- Connects the shank tube of an exoskeleton, outside the leg, to the padded shell on the front of the wearer's shin.
- Datum: tube axis, upright; x forward, y inward to the leg, z up from this part's middle.
- Tube: 28 mm outside, aluminium, smooth; the part is set by height and angle on it, then must stay.
- Shell: U-shaped, open to the rear, its middle at y = 88. Its front flat is at x = 60 and 24 mm wide, its sides are 60 mm from its middle, and its outer corners have 48 mm radius.
- Four M4 screws come forward out of the shell at y = 82 and 94, z = ±9, and reach 7 mm past it.
- Straps round the shell start 22 mm above and below the middle.
- Load: 975 N fore and aft at the shell's middle, from 115 N m at a knee 118 mm higher.
- 120 a year.

The load sits 88 mm to the side of the tube, so it twists the joint with 975 × 0.088 = 86 N m. A slit clamp holds that and still allows setting on a smooth tube. Two M6 screws close a 6.6 mm slit. I estimate about 140 N m of grip with 8 kN in each screw, to be tested.

The arm runs diagonally round the shell's corner, a little over 1 mm clear of it, and ends in a flat land 7 mm thick. That matches the reach of the M4 screws. The arm thickens as the bending grows: 26 mm from the load it is 8 mm thick, and 975 × 26 / 341 = 74 MPa. Near the clamp it is about 13 mm thick.

At 32 mm high it stays 6 mm clear of the straps.

Clamp and arm are one piece, which saves a joint where the twist is greatest. Its profile is milled from 6061-T6 in one direction, and the cross holes are drilled in a jig.

The part in build123d (millimetres):

```python
"""Ekso shin bracket. A slit clamp and its arm in one; x points forward and y inward from the shank tube. 975 N on the pad are 74 MPa in the arm."""

import math
from build123d import *

CLEARANCE = {3: 3.4, 4: 4.5, 5: 5.5, 6: 6.6}  # ISO 273 medium
TUBE_D = 28
SHIN_R = 60
SHIN_INSET = 88
SHIN_T = 7
SHELL_SCREWS = [(y, z) for y in (-6, 6) for z in (-9, 9)]
SHIN_H, SHIN_CLAMP_HALF, SHIN_SLIT, SHIN_SCREWS = 32, 18, 6.6, [(-8, -21), (8, -21)]
ALONG_X, ALONG_Y = Plane.YZ, Plane.ZX  # places on them are (y, z) and (z, x)
CENTRE = [(0, 0)]


def rounding(before, corner, after):
    """Start, middle and end of the arc that rounds a corner, and the angle by which it turns left."""
    point, radius = Vector(corner[:2]), corner[2] if len(corner) > 2 else 0
    into, out = (point - Vector(before[:2])).normalized(), (Vector(after[:2]) - point).normalized()
    turn = math.atan2(into.cross(out).Z, into.dot(out))
    reach = radius * abs(math.tan(turn / 2))
    middle = point + (out - into).normalized() * radius * (1 / math.cos(turn / 2) - 1) if radius else point
    return point - into * reach, middle, point + out * reach, math.degrees(turn)


def outline(*corners):
    """A sketch through corners (x, y) or (x, y, radius)."""
    arcs = [rounding(corners[k - 1], corner, corners[(k + 1) % len(corners)]) for k, corner in enumerate(corners)]
    with BuildSketch() as sketch:
        with BuildLine():
            for k, (start, middle, end, _) in enumerate(arcs):
                if (start - arcs[k - 1][2]).length > 1e-6:
                    Line(arcs[k - 1][2], start)
                if (end - start).length > 1e-6:
                    ThreePointArc(start, middle, end)
        make_face()
    return sketch.sketch


def oblong(x0, x1, y0, y1, radius=0):
    return outline((x0, y0, radius), (x1, y0, radius), (x1, y1, radius), (x0, y1, radius))


def pad(sketch, z0, z1, plane=Plane.XY, mode=Mode.ADD):
    extrude(plane.offset(min(z0, z1)) * sketch, amount=abs(z1 - z0), dir=plane.z_dir, mode=mode)


def pocket(sketch, z0, z1, plane=Plane.XY):
    pad(sketch, z0, z1, plane, Mode.SUBTRACT)


def boss(diameter, z0, z1, at=CENTRE, plane=Plane.XY, mode=Mode.ADD):
    with Locations(*[plane.location * Pos(x, y, (z0 + z1) / 2) for x, y in at]):
        Cylinder(diameter / 2, abs(z1 - z0), mode=mode)


def hole(diameter, z0, z1, at=CENTRE, plane=Plane.XY):
    boss(diameter, z0, z1, at, plane, Mode.SUBTRACT)


half, side, tip = SHIN_H / 2, SHIN_CLAMP_HALF, SHIN_INSET + 16
with BuildPart() as bracket:
    pad(outline((-28, -side, 2), (16, -side, 16), (38, 17, 20), (SHIN_R + SHIN_T + 3, 43, 24), (SHIN_R + SHIN_T, 72, 30), (SHIN_R + SHIN_T, tip, 3), (SHIN_R, tip, 3),
                (SHIN_R, 50, 24), (16, side, 10), (-28, side, 2)), -half, half)
    hole(TUBE_D + 0.05, -half, half)
    pocket(oblong(-30, 0, -SHIN_SLIT / 2, SHIN_SLIT / 2), -half, half)
    hole(CLEARANCE[6], -side, 0, SHIN_SCREWS, ALONG_Y)
    hole(6, 0, side, SHIN_SCREWS, ALONG_Y)
    hole(4, SHIN_R, SHIN_R + SHIN_T, [(SHIN_INSET + y, z) for y, z in SHELL_SCREWS], ALONG_X)

result = bracket.part
```
